- One of two identical lengthwise members under a spray cart's deck; either must fit left or right. Datum: y from the chassis front, z from the path.
- Deck underside at z 237.5; end panels' inner faces at y 2.5 and 2117.5.
- 25 mm axles at y 200 and 1920, z 80, enter from below. Their bearings have 16 mm holes and sit on 14 mm studs, welded into the beam 49.5 to each side.
- M10 pivots of the lifting frames at y 620 and 1500, z 205, up to 2.6 kN each. Those frames' cross tubes need the space below z 90 at y 560–660 and 1460–1560.
- A 10 mm brake lever moves from y 297 to 329 at z 127.5.
- Sensor leads in 25 mm grommets at y 60, 330, 480, 1640 and 2085, z 203.
- M6 earth studs at (150, 190), (200, 150), (560, 165) and (730, 190); M5 encoder screw at (1920, 135).
- Carries 2.0 kN, centred at y 771.
- Wet air; 80 a year.

Everything here lies in one plane, so the beam is a flat 4 mm S235 plate, laser-cut. Both sides' holes go into one pattern, and the same piece serves left and right.

The ends reach down to z 60 to hold the bearing studs. Between the axles the underside rises to z 135, well clear of the lifting frames. Slots 40 mm wide, open below, let a complete axle go in from underneath. The stud holes are 14.1 mm, so they locate the studs. The bearings' own 16 mm holes leave 1 mm of play each way, so the axles are set square to the beams before the nuts are tightened. A 14 mm slot gives the brake lever 2 mm on each side.

Ten 60 mm holes save weight. Near the load's centre the plate is 102.5 mm deep with such a hole in it, a section modulus of 5,600 mm³. With all 2.0 kN at one point the moment there is about 730 N·m, so the stress is 130 MPa, without counting the deck welded on top. The M5 hole is tapped. Bare S235 would rust in the wet air, so the beam is painted once it is welded in. The seats of the earth terminals are masked, since paint would insulate them, and are greased once the terminals are tight.

CAD program (build123d, mm):

```python
"""Beam."""

import math
from build123d import *

SIDES = (-1, 1)
CLEAR = {3: 3.4, 4: 4.5, 5: 5.5, 6: 6.6, 8: 9, 10: 11}  # clearance holes, ISO 273 medium
CHASSIS_L = 2120
DECK_Z, SKIRT_Z = 240, 60
DECK_T = 2.5
BEAM_T = 4
UNDER_DECK = DECK_Z - DECK_T
BEAM_WAIST = 135
BEAM_DEEP = 360
SIGNAL_Z = 203
BEAM_BONDS = [(150, 190), (200, 150), (560, 165), (730, 190)]  # an earth stud each for recess tray, incoming cable, tower and cabinet
BEAM_HOLE, BEAM_HOLES = 60, (260, 400, 810, 965, 1155, 1240, 1325, 1720, 1855, 1995)  # lightening
SENSOR_Y, MARKER_Y, SENSOR_Z = (60, 2085), 330, 86  # sensors outside the beam; only their y counts here, for the leads' holes
LIFT_SENSOR_Y, LIFT_SENSOR_Z = (480, CHASSIS_L - 480), 162.5  # likewise
SENSOR_PLACES = [(y, SENSOR_Z) for y in (*SENSOR_Y, MARKER_Y)] + [(y, LIFT_SENSOR_Z) for y in LIFT_SENSOR_Y]
AXLE_Y, AXLE_Z = (200, CHASSIS_L - 200), 80
ENCODER_SCREW = 55
LIFT_PIVOT = (620, 205)
PIVOT_HOLE = 10.2
UCFL205 = (130, 68, 99, 16, 14, 27, 25, 34, 1.7, 35.8, 6)
STUD_HOLE = 14.1
GEARBOX_FOOT = 60
WORM_OFFSET = 50
MOTOR_SLIDE = (-3, 9)  # the motor that bears the brake lever can shift so far along y, in slots in the deck
TRAVEL_MOTOR = (-60, 613, UNDER_DECK - GEARBOX_FOOT)
LEVER_AT, LEVER_SWING = (300, TRAVEL_MOTOR[2] - WORM_OFFSET), (20, 45)  # the brake's hand release, and its swing at the beam and farther out
GROMMET_HOLE = 25


def pierce(d, points):
    """Round holes in the open sketch."""
    with Locations(*points):
        Circle(d / 2, mode=Mode.SUBTRACT)


def slot(a, b, width, mode=Mode.SUBTRACT):
    """A slot between two centres, in the open sketch."""
    with Locations(((a[0] + b[0]) / 2, (a[1] + b[1]) / 2)):
        SlotCenterToCenter(math.dist(a, b), width, math.degrees(math.atan2(b[1] - a[1], b[0] - a[0])), mode=mode)


def outline(*corners):
    """A polygon; a third number rounds that corner."""
    with BuildSketch() as shape:
        Polygon(*[c[:2] for c in corners], align=None)
        for c in corners:
            if len(c) == 3:
                fillet(shape.vertices().sort_by_distance((c[0], c[1], 0))[0], c[2])
    return shape.sketch


def lever_way(swing):
    """The ends of the brake lever's way: its swing, wherever the motor stands in its slots."""
    return [(LEVER_AT[0] + y, LEVER_AT[1]) for y in (MOTOR_SLIDE[0], MOTOR_SLIDE[1] + swing)]


near, far = DECK_T, CHASSIS_L - DECK_T
with BuildPart() as beam:
    with BuildSketch(Plane.YZ):
        add(outline((near, SKIRT_Z), (BEAM_DEEP, SKIRT_Z, 20), (BEAM_DEEP + 75, BEAM_WAIST, 20), (CHASSIS_L - BEAM_DEEP - 75, BEAM_WAIST, 20),
                    (CHASSIS_L - BEAM_DEEP, SKIRT_Z, 20), (far, SKIRT_Z), (far, UNDER_DECK), (near, UNDER_DECK)))
        for y in AXLE_Y:  # the axles go in from below
            slot((y, AXLE_Z), (y, 0), 40)
        pierce(GROMMET_HOLE, [(y, SIGNAL_Z) for y, _ in SENSOR_PLACES])
        pierce(BEAM_HOLE, [(y, (BEAM_WAIST + UNDER_DECK) / 2) for y in BEAM_HOLES])
        pierce(PIVOT_HOLE, [(y, LIFT_PIVOT[1]) for y in (LIFT_PIVOT[0], CHASSIS_L - LIFT_PIVOT[0])])
        slot(*lever_way(LEVER_SWING[0]), 14)
        pierce(STUD_HOLE, [(y + s * UCFL205[2] / 2, AXLE_Z) for y in AXLE_Y for s in SIDES])
        pierce(CLEAR[6], BEAM_BONDS)
        pierce(5, [(AXLE_Y[1], AXLE_Z + ENCODER_SCREW)])
    extrude(amount=BEAM_T)

result = beam.part
```
